Design the plate that joins a robot's arm to its vertical guides, 1,000 a year. With x from the middle and z from the arm's datum, four guide blocks, 34 wide and 57 long, lie behind it at x = ±20 and z = 5.5 and 114.5, each with M4 threads on a 26 mm square, and those at x = -20 set its direction; also behind it is the lift nut's bracket, with M5 threads at (0, 67.5) and (0, 79.5). In front are the shoulder's bracket, with M4 threads at (±35.5, 28) and (±35.5, 50), a 4 mm dowel at (-35.5, 39) and a cable at (35.5, 39) that is laid in with its 11 mm plug on, and a lower fork held by M4 screws at (±38, 5.5); M4 buffers at x = ±16 start from z = -24 and 144, a chain bracket needs M3 at z = -1 and 11.5 on the +x edge, and the loads are 460 N of lift, 130 N m of tilt and 34 N m about the vertical.

Four blocks have to lie in one plane, so both faces of this 6061 plate are milled. It is 84 x 168 x 8 mm, its height set by the buffers.

The tilt puts 130 / 0.109 / 2 = 600 N on each block, and the moment about the vertical 34 / 0.04 / 2 = 425 N. The worst block takes both, 1025 N, or 256 N on each of its four screws. The shoulder bracket's screws take far more: it tips about its foot's lower edge, at z = 23, and the upper two, 27 mm above that, hold 130 / 0.027 / 2 = 2400 N each. The moment about the vertical adds 34 / 0.071 / 2 = 240 N on one side, which makes 2640 N on the worst. All four are therefore of class 12.9. Four pads, 1 mm high, stand at the edge beside the blocks at x = -20. Those blocks are pushed against them, which squares the plate to the rail. The other blocks follow their own rail.

Screw heads are sunk 4.4 mm: the blocks' from the front, the shoulder bracket's from the back. That leaves 3.6 mm under each head. The cable's way is a slot 11.5 mm wide, open at the edge, so a finished lead can be laid in sideways. The threads in the edges are drilled in a jig, and the plate is anodised with its fits masked.

The model, in CadQuery:

```python
"""Carriage plate."""

import cadquery as cq

SIDES = (1, -1)
PITCH = {3: 0.5, 4: 0.7}
CLEARANCE = {4: 4.5, 5: 5.5}
RAIL_X = 20
RAIL_SEAT = -22
BLOCK_W = 34
BLOCK_H = 24
BLOCK_HOLES = 26
BLOCK_Z = (5.5, 114.5)
BUFFER_X = 16
SLED_BACK = RAIL_SEAT - BLOCK_H
SLED_W, SLED_T, SLED_FROM, SLED_TO = 84, 8, -24, 144
SLED_FRONT = SLED_BACK - SLED_T
DATUM_L, DATUM_H = 8, 1  # the pads that the right rail's blocks lie against
BUFFERS = [(x * BUFFER_X, SLED_BACK - SLED_T / 2) for x in SIDES]
CHEEK_IN = 27
CHEEK_OUT = 44
CHEEK_X = (CHEEK_IN + CHEEK_OUT) / 2
CHEEK_SCREW_Z, CHEEK_HOLE_Z, NECK_SCREW_Z = (28, 50), 39, (67.5, 79.5)
PLUG_WAY_W = 11.5
RISER_SCREW_X = 38
RISER_SCREW_Z = 5.5
CHAIN_BRACKET_Z = (-1, 11.5)


def tapped(m, depth):
    """A blind tapped hole's cutter, down from the origin."""
    core = m - PITCH[m]
    drill_depth = depth + 3 * PITCH[m]  # how far the drill's full diameter goes
    return (
        cq.Workplane("XZ")
        .polyline([
            (0, 0),
            (m / 2, 0),
            (m / 2, -depth),
            (core / 2, -depth),
            (core / 2, -drill_depth),
            (0, -drill_depth - 0.3 * core),
        ])
        .close()
        .revolve(360, (0, 0, 0), (0, 1, 0))
    )


BLOCK_SCREWS = [(x * RAIL_X + u * BLOCK_HOLES / 2, z + v * BLOCK_HOLES / 2) for z in BLOCK_Z for x in SIDES for u in SIDES for v in SIDES]
CHEEK_SCREWS = [(x * CHEEK_X, z) for x in SIDES for z in CHEEK_SCREW_Z]
NECK_SCREWS = [(0, z) for z in NECK_SCREW_Z]
RISER_SCREWS = [(x * RISER_SCREW_X, RISER_SCREW_Z) for x in SIDES]
DATUM_X, DATUM_Z = -RAIL_X - BLOCK_W / 2, [z + v * BLOCK_HOLES / 2 for z in BLOCK_Z for v in SIDES[::-1]]

back = cq.Workplane("XZ", origin=(0, SLED_BACK, 0))
front = cq.Workplane("XZ", origin=(0, SLED_FRONT, 0))

cable_way = (
    back.center(SLED_W / 2, CHEEK_HOLE_Z)
    .slot2D(SLED_W - 2 * CHEEK_X + PLUG_WAY_W, PLUG_WAY_W)
    .extrude(SLED_T)
)  # the cable's way
pads = (
    back.pushPoints([((DATUM_X - SLED_W / 2) / 2, z) for z in DATUM_Z])
    .rect(SLED_W / 2 + DATUM_X, DATUM_L)
    .extrude(-DATUM_H)
)

part = (
    back.center(0, (SLED_FROM + SLED_TO) / 2)
    .rect(SLED_W, SLED_TO - SLED_FROM)
    .extrude(SLED_T)
    .edges("|Y")
    .fillet(3)
    .cut(cable_way)
    .union(pads)
)

# blocks, neck, riser and dowel
part = (
    part.copyWorkplane(front)
    .pushPoints(BLOCK_SCREWS)
    .cboreHole(CLEARANCE[4], 8, 4.4)
    .copyWorkplane(front)
    .pushPoints(NECK_SCREWS)
    .hole(CLEARANCE[5])
    .copyWorkplane(front)
    .pushPoints(RISER_SCREWS + [(-CHEEK_X, CHEEK_HOLE_Z)])
    .hole(4)
)

# cheeks, from the back
part = (
    part.copyWorkplane(cq.Workplane("ZX", origin=(0, SLED_BACK, 0)))
    .pushPoints([(z, x) for x, z in CHEEK_SCREWS])
    .cboreHole(CLEARANCE[4], 7.5, 4.4)
)

# lower and upper buffers
buffer_hole = tapped(4, 7.5)
for x, y in BUFFERS:
    part = part.cut(buffer_hole.rotate((0, 0, 0), (1, 0, 0), 180).translate((x, y, SLED_FROM)))
    part = part.cut(buffer_hole.translate((x, y, SLED_TO)))

# chain
chain_hole = tapped(3, 5.5).rotate((0, 0, 0), (0, 1, 0), 90)
for z in CHAIN_BRACKET_Z:
    part = part.cut(chain_hole.translate((SLED_W / 2, SLED_BACK - SLED_T / 2, z)))

result = part
```
